This plate closes a descender over its rope. Datum: pivot axis on the plate's back face; x right, y up, z forward.

It turns on a 12 mm shoulder, 3.25 mm long. To open, it swings clockwise; shut, it must slip under two fixed heads and stop there. One is a 14.2 mm nut face on a 12 mm shoulder at (-8.5, 54.3), the other a 12 mm head on an 8.5 mm neck at (-21.8, 85.1).

A carabiner of up to 12 mm hangs at y = -97, in a rear plate 10 mm behind, whose upright eye at x = 1.2 lets it rise 18 mm. It must leave this plate sideways, to the right, as the plate opens. A gate closes that way: its 6 mm journal is at (10.4, -44.1), and its spring's 1.1 mm hook enters 8.3 left of and 5.1 below that. The plate carries half of 1.5 kN; the frame is pulled to 12 kN. Our coining press takes only soft sheet. Wet use; 20,000 a year.

The plate has to let go of a carabiner that stays in the rear plate, so its lower end is an open hook with its mouth to the right. As the unloaded plate opens, the hook's sloping side lifts the carabiner about 15 mm in its eye, and the tip passes beneath. Two notches in the left edge slide round the fixed pins. The upper shoulder stops the swing; the other notch has 0.3 mm to spare.

I use 3 mm 7075-T6, blanked and bent in a progressive die and anodised. It bends back 5.5° from 29 mm below the pivot, at R 18 inside, which brings the hook 6.6 mm nearer the rear plate.

The hook's spine is about 15 mm wide at its narrowest. With 750 N, the offset and the open side together give roughly 220 MPa against a yield of 503. In the 12 kN pull it will yield and pass load to the rear plate.

The notches' lips have 15° lead-ins, so a tilted plate still finds its heads. These and a shallow border groove are ball-milled, since coining is out. Holes of 12.3, 6.3 and 3.5 mm take the pivot, journal and spring hook.

CAD program (FreeCAD, mm):

```python
"""Front plate."""

from math import atan2, cos, degrees, hypot, radians, sin, sqrt, tan
import FreeCAD as App
import Part
from FreeCAD import Vector

SHEET = 3
UPPER_BOLT = (-8.5, 54.3)
TOP_PIN = (-21.8, 85.1)
BEND_R = 6 * SHEET  # inside, as 7075-T6 needs
SHOULDER_D = 12
PIVOT_HOLE = 12.3
NECK_D = 8.5
KNEE_Y, KNEE_ANGLE = -29, 5.5
NOTCH_PLAY = 0.3  # a side
LEAD_INS, LEAD_ANGLE = [(UPPER_BOLT, 12, 10.5), (TOP_PIN, 3.5, 8)], 15  # cones on the notches' lips: pin, degrees of swing, radius
CROWN = [(10.3, 97.4, 32.5), (-24.7, 97.4, 5), (-30.7, 87.3, 1.2)]
TOOTH = [(-26.1, 78.4, 1.5), (-22.4, 69.8, 25), (-20.5, 59.6, 2)]
HOOK = [(-16.7, 45.9, 3), (-20.8, -63, 180), (-32.6, -121, 23.5), (17.7, -121, 22.5), (21, -79.6, 1.5),
        (16.8, -79.6, 1.5), (5.3, -97.1, 8), (-9.2, -97.1, 8), (-5.6, -81.2, 1.5)]
MOUTH = [(-7.3, -79, 1.5), (-7.3, -65.2, 8), (17.4, -47.9, 6.9)]  # under the gate
LOBE = [(17.4, -39, 4), (13.8, -34.3, 4), (16.9, -29.7, 2)]
BORDER_R, BORDER_DEPTH = 1.5, 0.4  # round-bottomed
BRANCH_DEPTH = 0.39  # a hair shallower, so that its floor is not tangent to the border's where they cross
BORDER = [(-25.2, 93.6, 0), (-16.3, 95.1, 8.8), (-10.3, 81.2, 8.8), (-20.6, 75.4, 2.5), (-17.4, 64.5, 3),
          (1.7, 66.3, 10.4), (1.7, 45.6, 10.4), (-12.6, 43.1, 3), (-16.6, -64, 170), (-26.9, -116.7, 19),
          (15.3, -116.7, 19), (18, -87.4, 1.4), (15.1, -86.7, 1.4), (14.3, -89.4, 0)]
BORDER_BRANCH = [(-15.1, -14, 0), (-15.5, -29.5, 30), (-4.9, -46, 17), (-14.2, -65, 42), (-10.8, -89, 20),
                 (-11.8, -102, 11.5), (8.7, -102, 12.5), BORDER[-1]]
RIVET = (10.4, -44.1)
SLEEVE_HOLE = 6.3
GATE_WIRE = 1.1
GATE_COIL_R = 4.6
GATE_LEG_R = 2.4
GATE_LEGS = (1.2, 6.2, 11)  # hook, leg to the plate, leg to the gate
GATE_COIL_START = 150
HOOK_HOLE = 3.5


def polar(r, angle, about=(0, 0)):
    return about[0] + r * cos(radians(angle)), about[1] + r * sin(radians(angle))


def bearing(point, about=(0, 0)):
    return degrees(atan2(point[1] - about[1], point[0] - about[0]))


def corner_arc(before, corner, after):
    """Start, middle and end of the arc that rounds a corner."""
    r = corner[2]
    a, b = bearing(before, corner), bearing(after, corner)
    half = ((b - a + 180) % 360 - 180) / 2
    reach = r / tan(radians(abs(half)))
    middle = polar(r / sin(radians(abs(half))) - r, a + half, corner)
    return polar(reach, a, corner), middle, polar(reach, b, corner)


def line(a, b):
    return Part.LineSegment(a, b).toShape()


def arc(a, b, c):
    return Part.Arc(a, b, c).toShape()


def rounded(corners, z):
    """A closed outline from its corners."""
    arcs = [
        [Vector(*point, z) for point in corner_arc(*c)]
        for c in zip(corners[-1:] + corners[:-1], corners, corners[1:] + corners[:1])
    ]
    edges = []
    at = arcs[-1][2]
    for start, middle, end in arcs:
        edges += [line(at, start), arc(start, middle, end)]
        at = end
    return Part.Face(Part.Wire(edges))


def open_line(corners, z):
    edges = []
    at = Vector(*corners[0][:2], z)
    for c in zip(corners, corners[1:], corners[2:]):
        start, middle, end = [Vector(*point, z) for point in corner_arc(*c)]
        edges += [line(at, start), arc(start, middle, end)]
        at = end
    edges.append(line(at, Vector(*corners[-1][:2], z)))
    return Part.Wire(edges)


def formed():
    """A wide sheet that is bent along x."""
    centre = (KNEE_Y + (BEND_R + SHEET / 2) * tan(radians(KNEE_ANGLE / 2)), -BEND_R)
    inside, outside = (
        [polar(r, 90 + turn, centre) for turn in (0, KNEE_ANGLE / 2, KNEE_ANGLE)] for r in (BEND_R, BEND_R + SHEET)
    )
    top_end, bottom_end = Vector(-60, 120, SHEET), Vector(-60, 120, 0)
    low_inside = Vector(-60, *polar(-110, KNEE_ANGLE, inside[2]))
    low_outside = Vector(-60, *polar(-110, KNEE_ANGLE, outside[2]))
    inside = [Vector(-60, *point) for point in inside]
    outside = [Vector(-60, *point) for point in outside]
    profile = Part.Wire([
        line(bottom_end, inside[0]),
        arc(*inside),
        line(inside[2], low_inside),
        line(low_inside, low_outside),
        line(low_outside, outside[2]),
        arc(*reversed(outside)),
        line(outside[0], top_end),
        line(top_end, bottom_end),
    ])
    return Part.Face(profile).extrude(Vector(120, 0, 0))


def notch(pin, d, room):
    """The two corners of a notch's floor, that much room beyond a pin of diameter d."""
    floor = polar(d / 2 + room, bearing(pin) - 90, pin)
    return [(*polar(side * (d / 2 + NOTCH_PLAY), bearing(pin), floor), d / 2 + 0.1) for side in (1, -1)]


FRONT_OUTLINE = CROWN + notch(TOP_PIN, NECK_D, NOTCH_PLAY) + TOOTH + notch(UPPER_BOLT, SHOULDER_D, 0.04) + HOOK + MOUTH + LOBE
GATE_ON_PLATE = App.Placement(
    Vector(*RIVET, SHEET / 2 + (RIVET[1] - KNEE_Y) * tan(radians(KNEE_ANGLE))),
    App.Rotation(Vector(1, 0, 0), KNEE_ANGLE),
)
LEAD_CONES = [(polar(hypot(*pin), bearing(pin) + swing), r) for pin, swing, r in LEAD_INS]
GATE_HOOK = polar(GATE_LEGS[1] + GATE_LEG_R, GATE_COIL_START + 90, polar(GATE_COIL_R, GATE_COIL_START))
GATE_HOOK_HOLE = polar((HOOK_HOLE - GATE_WIRE) / 2, GATE_COIL_START + 195, GATE_HOOK)


def border(corners, depth):
    """A line of the groove along the front plate's edge and round its hook."""
    level = formed().translated(Vector(0, 0, BORDER_R - depth))
    projected = level.makeParallelProjection(open_line(corners, 20), Vector(0, 0, -1))
    path = max(projected.Wires, key=lambda wire: wire.BoundBox.ZMax)  # the one on the upper face
    side = 0.85 * BORDER_R  # the section's flat sides stay above the plate
    flat = sqrt(BORDER_R**2 - side**2)
    start = Vector(*corners[0][:2], SHEET + BORDER_R - depth)
    up = Vector(0, 0, 1)
    along = Vector(*corners[1][:2]) - Vector(*corners[0][:2])
    across = along.cross(up).normalize()

    def point(height, aside):
        return start + up * height + across * aside

    section = Part.Wire([
        arc(point(flat, -side), point(BORDER_R, 0), point(flat, side)),
        line(point(flat, side), point(-flat, side)),
        arc(point(-flat, side), point(-BORDER_R, 0), point(-flat, -side)),
        line(point(-flat, -side), point(flat, -side)),
    ])
    return path.makePipeShell([section], True, False)


def border_end(x, y):
    """The round end of a groove."""
    slope = radians(KNEE_ANGLE)
    top = min(SHEET, SHEET / 2 + (y - KNEE_Y) * tan(slope) + SHEET / 2 / cos(slope))
    return Part.makeSphere(BORDER_R + 0.02, Vector(x, y, top + BORDER_R - BORDER_DEPTH))


plate = formed().common(rounded(FRONT_OUTLINE, -20).extrude(Vector(0, 0, 40)))
for corner in (BORDER[0], BORDER[-1], BORDER_BRANCH[0]):  # the branch ends where the border does
    plate = plate.cut(border_end(*corner[:2]))
for corners, depth in ((BORDER, BORDER_DEPTH), (BORDER_BRANCH, BRANCH_DEPTH)):
    plate = plate.cut(border(corners, depth))
for at, r in LEAD_CONES:
    plate = plate.cut(Part.makeCone(r, 0, r * tan(radians(LEAD_ANGLE)), Vector(*at, SHEET), Vector(0, 0, -1)))
plate = plate.cut(Part.makeCylinder(PIVOT_HOLE / 2, 40, Vector(0, 0, -20)))
gate_axis = GATE_ON_PLATE.Rotation.multVec(Vector(0, 0, 1))
for at, d in (((0, 0), SLEEVE_HOLE), (GATE_HOOK_HOLE, HOOK_HOLE)):
    plate = plate.cut(Part.makeCylinder(d / 2, 40, GATE_ON_PLATE.multVec(Vector(*at, -20)), gate_axis))

result = plate
Part.show(result)
```
